The front end of a robot's battery housing lies in a U-shaped cradle that is open at the top. Something must keep it from lifting out or sliding along. That is this part's job.

Seen from the front, with the housing's axis as datum:
- The end cap is 89 across. Its three lower screws, M3, lie on an 81 circle: one straight down, and one 60 degrees to each side of it. They may pass through this part.
- The cradle's face is flush with the cap's. It has M3 threads at x ±50, y +7.5 and −7.5.
- Loads: 30 N of housing weight, and 100 N along the axis when a battery is pushed in.
- Removable with a hex key. Wet, fresh or salt.
- One per robot, 40 robots a year.

Cap and cradle are flush, so a flat plate can bridge them with no bends. I cut it from 3 mm 6061-T6 by laser, then tumble and anodise it.

It follows the screws: an arc 9 wide over the three cap screws, and from each end of it an arm 10 wide that runs up to the two cradle screws on that side. All seven holes are 3.4. The cap's own screws hold it, so the cap needs no extra threads.

The 100 N push is the load that counts, since it bends the plate. Each side takes 50 N over the 19.6 mm from the cap's outer screw to the nearest cradle screw. At the cap screw's hole, 6.6 mm of width is left: 50 × 19.6 / (6.6 × 3² / 6) = 99 MPa, against a yield of about 240. The top of the cap stays open, so on the bench the housing can be lifted from the cradle once the clip is off.

The part in OpenSCAD (millimetres):

```openscad
// Power clip.

$fn = 96;
eps = 0.01;

SIDES = [-1, 1];
CLEAR_3 = 3.4;
POWER_PCD = 81;
CLIP_SCREW_ANGLES = [210, 270, 330];
CLIP_T = 3;
CLIP_HALF = 4.5;
EAR_X = 50;
EAR_Y = [-7.5, 7.5];

r = POWER_PCD / 2;

function polar(radius, angle) = radius * [cos(angle), sin(angle)];

module slot(a, b, width) {
    hull()
        for (p = [a, b])
            translate(p) circle(d = width);
}

module arc_band(radius, half, from, to) {
    polygon([
        for (a = [from : 1 : to]) polar(radius + half, a),
        for (a = [to : -1 : from]) polar(radius - half, a)
    ]);
}

// An arc over a cap's three lower screws, with ears that reach the cradle.
module clip_outline() {
    arc_band(r, CLIP_HALF, CLIP_SCREW_ANGLES[0], CLIP_SCREW_ANGLES[2]);
    for (s = SIDES) {
        chain = [polar(r, 270 + s * 60), for (y = EAR_Y) [s * EAR_X, y]];
        for (i = [0 : len(chain) - 2])
            slot(chain[i], chain[i + 1], 2 * CLIP_HALF + 1);
    }
}

module screw_hole() {
    translate([0, 0, -eps]) cylinder(d = CLEAR_3, h = CLIP_T + 2 * eps);
}

difference() {
    linear_extrude(CLIP_T) clip_outline();
    for (a = CLIP_SCREW_ANGLES)
        translate(polar(r, a)) screw_hole();
    for (s = SIDES, y = EAR_Y)
        translate([s * EAR_X, y]) screw_hole();
}
```
